A folding propeller blade swings on this pivot. Datum: underside of the hub, z along the pivot, mm.
- The hub is 8 thick, with an 8 bore and, from below, a recess 12 wide and 2 deep. Nothing may stand out below z 0.
- The blade's lined eye, 8 in bore, lies at z 9 to 16, between thrust washers.
- Springs above the blade press it down and a cap up, with 130 N.
- The cap's underside is at z 18.8, with an 8 recess 1.5 deep. An M4 screw through the cap reaches down to z 10.8. Tightening it must not squeeze the blade.
- At full speed the blade pulls sideways with 2.0 kN.
- The blade turns by hand; the pivot stays still in the hub.
- Rain and dust. 1,200 a year.

The 2.0 kN pull decides the form. Held only in the hub, an 8 mm pin with an M4 hole would see about 210 MPa in bending, near the yield of 303 stainless. This pin runs on into the cap's recess and is clamped to the cap, so both ends carry, and the stress falls to about 100 MPa.

Its end is at z 20.3, the bottom of that recess. The screw therefore clamps the cap against the pin, and only the springs press on the blade.

The pin goes in from below. An 11 mm head, 1.5 mm thick and sunk 0.5 mm, holds it against the springs' upward pull. In the hub it measures 8.03 mm, a press fit; above the hub it is 7.96 mm, free to turn in the eye. The thread is 12 mm deep and the screw uses 9.5 mm of it.

Type 303 resists rain and turns cleanly, and the whole piece is a lathe job.

The model, in CadQuery:

```python
"""Blade bush. A headed pivot pin in double shear between hub and cap. The screw in its end clamps it to the cap, so that both ends carry."""

import cadquery as cq

PITCH = {2: 0.4, 3: 0.5, 4: 0.7, 5: 0.8}
CORE = {2: 1.6, 3: 2.5, 4: 3.3, 5: 4.2}
RUN_OUT = 3  # pitches of core hole under a blind thread
EDGE = 0.5
BELL_TOP = 43
HUB_T = 8
ROOT_T = 7
ROOT_EYE = 8
BUSH_HEAD, BUSH_GRIP, BUSH_PLAY, BUSH_SPIGOT, BUSH_THREAD = (11, 1.5), 0.03, 0.04, 1.5, 12  # pressed through the hub from below, and seated in the cap
WASHER_T = 1
SHIM_T = 0.5
DISC_GAP = 1.3
ROOT_Z = BELL_TOP + HUB_T + WASHER_T + ROOT_T / 2
HUB_CAP_Z = ROOT_Z + ROOT_T / 2 + WASHER_T + SHIM_T + DISC_GAP
BUSH_L = HUB_CAP_Z + BUSH_SPIGOT - BELL_TOP


def tapped(body, size, depth):
    """A blind tapped hole from the top face downward, with its core hole."""
    top = cq.Workplane("XY", origin=(0, 0, BUSH_L))
    thread = top.circle(size / 2).extrude(-depth)
    core = top.circle(CORE[size] / 2).extrude(-depth - RUN_OUT * PITCH[size])
    return body.cut(thread).cut(core)


JOURNAL_R, PRESSED_R = (ROOT_EYE - BUSH_PLAY) / 2, (ROOT_EYE + BUSH_GRIP) / 2
BUSH_OUTSIDE = [(BUSH_L, JOURNAL_R - 0.3), (BUSH_L - 0.3, JOURNAL_R), (HUB_T, JOURNAL_R), (HUB_T - EDGE, PRESSED_R), (BUSH_HEAD[1] + EDGE, PRESSED_R),
                (BUSH_HEAD[1] + EDGE, BUSH_HEAD[0] / 2), (EDGE, BUSH_HEAD[0] / 2)]

bush = (
    cq.Workplane("XZ")
    .polyline([(r, z) for z, r in BUSH_OUTSIDE] + [(0, EDGE), (0, BUSH_L)])
    .close()
    .revolve(360, (0, 0, 0), (0, 1, 0))
)

result = tapped(bush, 4, BUSH_THREAD)
```
